Design a mount that carries a 75 g action camera on the nose of a racing quadcopter, looking 30° upward. It must survive crashes and a 60 °C car. Fifty a year.

It sits on a flat top plate. From the craft's centre, nose toward −y:
- M3 screws at (±15, −27) and (±15, −77), with 5.7 mm heads driven from above.
- Each screw passes through a metal sleeve, 4.54 mm in diameter and 4.6 mm long, pressed into your part. The sleeves take the clamp.
- The plate has a notch 23.6 mm wide, open at the nose and reaching back to y = −57.5 with 7 mm corners. The plate's ears, 4 mm in radius round the screws, narrow it to 22 mm between the front pair. The pilot's camera looks up through it, so keep that space clear.
- The battery's pad begins at y = −22.5.

A 20 mm wide strap, up to 2 mm thick, goes round the action camera and must pass under it.

A fixed 30° angle needs no hinge that could slip in a crash, so the mount is one solid-looking ramp. I print it in PETG on its base, with a light infill.

The ramp is 35 mm wide and falls from 31.4 mm at the front to about 5 mm at the back. Its front stands at y = −72.5, just behind the front screws, so a driver reaches them. At the rear screws, 6.6 mm pockets clear the heads. The lens notch is cut through the full height.

Four ears, 4.6 mm thick, match the sleeves. Their seats are reamed to 4.5 mm for a press fit, and each screw head's rim overlaps the plastic by 0.6 mm, which keeps the wedge down.

The strap runs through a 21 × 2.8 mm tunnel under the ramp. Its roof slopes at 33°, so each 0.1 mm layer overhangs the last by only 0.15 mm and needs no support.

The part in FreeCAD (millimetres):

```python
"""Camera wedge. Ramp for an action camera, on the four front standoff screws."""

import math
import FreeCAD as App
import Part
from FreeCAD import Vector

SIDES = (-1, 1)  # right, left
WEDGE_SEAT = 4.5
ROW, INNER_Y, END_Y = 15, 27, 77  # the screws' places from the craft's centre; standoffs under the plate take them
STANDOFFS = [(side * ROW, y) for y in (-END_Y, -INNER_Y, INNER_Y, END_Y) for side in SIDES]
BODY_W = 35
EAR_R = 4
BLEND_R = 3
NOTCH_W, NOTCH_Y, NOTCH_R = 23.6, -57.5, 7  # the lens looks up through it
BED_CHAMFER = 0.3
WEDGE_TILT, WEDGE_H, WEDGE_FRONT, WEDGE_CORNER, WEDGE_EAR_H, WEDGE_SPOT = 30, 31.4, -72.5, 3, 4.6, 6.6
TUNNEL, TUNNEL_Y, TUNNEL_UNDER = (21, 2.8), -44, 4.6  # strap way of the action camera
TUNNEL_STEEPER = 3  # than the ramp, so that its roof prints without support


def blended(ear, foot, outward):
    """The rounded inside corner from an ear to the foot on a straight side, and its point on the ear."""
    centre = foot + outward * BLEND_R
    touch = ear + (centre - ear) * (EAR_R / (EAR_R + BLEND_R))
    to_middle = (touch + foot) * 0.5 - centre
    middle = centre + to_middle * (BLEND_R / to_middle.Length)
    return Part.Arc(touch, middle, foot).toShape(), touch


def lens_notch(height):
    notch = Part.makeBox(NOTCH_W, END_Y, height, Vector(-NOTCH_W / 2, NOTCH_Y - END_Y, 0))
    corners = [e for e in notch.Edges if e.BoundBox.ZLength > height / 2 and e.CenterOfMass.y > NOTCH_Y - 1]
    return notch.makeFillet(NOTCH_R, corners)


def forked_half():
    """The left half of the top plate's outline from its prong back to the inner screws."""
    side_x, notch_x = BODY_W / 2, NOTCH_W / 2
    back, front = Vector(ROW, -INNER_Y, 0), Vector(ROW, -END_Y, 0)
    reach = EAR_R + BLEND_R
    back_run = math.sqrt(reach**2 - BLEND_R**2)
    side_run = math.sqrt(reach**2 - (side_x + BLEND_R - ROW) ** 2)
    notch_run = math.sqrt(reach**2 - (ROW - notch_x + BLEND_R) ** 2)

    p1 = Vector(ROW - back_run, -INNER_Y, 0)
    p2 = Vector(side_x, -INNER_Y - side_run, 0)
    p3 = Vector(side_x, -END_Y + side_run, 0)
    p4 = Vector(notch_x, -END_Y + notch_run, 0)
    blend1, ear1 = blended(back, p1, Vector(0, 1, 0))
    blend2, ear2 = blended(back, p2, Vector(1, 0, 0))
    blend3, ear3 = blended(front, p3, Vector(1, 0, 0))
    blend4, ear4 = blended(front, p4, Vector(-1, 0, 0))

    n1 = Vector(notch_x, NOTCH_Y - NOTCH_R, 0)
    n2 = Vector(notch_x - NOTCH_R, NOTCH_Y, 0)
    bend = NOTCH_R * math.sqrt(0.5)
    n_mid = Vector(n2.x + bend, n1.y + bend, 0)
    start, end = Vector(0, -INNER_Y, 0), Vector(0, NOTCH_Y, 0)
    return Part.Face(Part.Wire([
        Part.makeLine(start, p1),
        blend1,
        Part.Arc(ear1, back + Vector(0, EAR_R, 0), ear2).toShape(),
        blend2,
        Part.makeLine(p2, p3),
        blend3,
        Part.Arc(ear3, front - Vector(0, EAR_R, 0), ear4).toShape(),
        blend4,
        Part.makeLine(p4, n1),
        Part.Arc(n1, n_mid, n2).toShape(),
        Part.makeLine(n2, end),
        Part.makeLine(end, start),
    ]))


screws = [p for p in STANDOFFS if p[1] < 0]
ramp = App.Placement(Vector(0, WEDGE_FRONT, WEDGE_H), App.Rotation(Vector(1, 0, 0), -WEDGE_TILT))

# Tower, cut off along the ramp
tower_h = WEDGE_H + WEDGE_CORNER
x, y = BODY_W / 2, WEDGE_FRONT
outline = Part.makePolygon([
    Vector(-x, -INNER_Y, 0),
    Vector(-x, y + WEDGE_CORNER, 0),
    Vector(-x + WEDGE_CORNER, y, 0),
    Vector(x - WEDGE_CORNER, y, 0),
    Vector(x, y + WEDGE_CORNER, 0),
    Vector(x, -INNER_Y, 0),
    Vector(-x, -INNER_Y, 0),
])
tower = Part.Face(outline).extrude(Vector(0, 0, tower_h)).cut(lens_notch(tower_h))
corners = [
    e for e in tower.Edges
    if e.BoundBox.ZLength > WEDGE_H and e.CenterOfMass.y < WEDGE_FRONT + 2 * WEDGE_CORNER
]
tower = tower.makeFillet(WEDGE_CORNER / 3, corners)
above = Part.makeBox(2 * BODY_W, 3 * BODY_W, 2 * WEDGE_H, Vector(-BODY_W, -BODY_W, 0))
tower = tower.cut(above.transformed(ramp.toMatrix()))

# Plate with the ears
half = forked_half().extrude(Vector(0, 0, WEDGE_EAR_H))
plate = half.fuse(half.mirror(Vector(0, 0, 0), Vector(1, 0, 0))).removeSplitter()
wedge = tower.fuse(plate).removeSplitter()

# Strap tunnel
length, height = TUNNEL
tunnel = Part.makeBox(2 * BODY_W, length, height, Vector(-BODY_W, -length / 2, -height / 2))
place = ramp * App.Placement(
    Vector(0, (TUNNEL_Y - WEDGE_FRONT) / math.cos(math.radians(WEDGE_TILT)), -TUNNEL_UNDER),
    App.Rotation(Vector(1, 0, 0), -TUNNEL_STEEPER),
)
wedge = wedge.cut(tunnel.transformed(place.toMatrix()))

# Screw holes
for x, y in screws:
    wedge = wedge.cut(Part.makeCylinder(WEDGE_SPOT / 2, WEDGE_H, Vector(x, y, WEDGE_EAR_H)))
    wedge = wedge.cut(Part.makeCylinder(WEDGE_SEAT / 2, WEDGE_EAR_H, Vector(x, y, 0)))
wedge = wedge.removeSplitter()
rims = [
    e for e in wedge.Edges
    if isinstance(e.Curve, Part.Circle)
    and abs(e.Curve.Radius - WEDGE_SEAT / 2) < 1e-4
    and abs(e.CenterOfMass.z) < 1e-4
]
wedge = wedge.makeChamfer(BED_CHAMFER, rims)

result = wedge
Part.show(result)
```
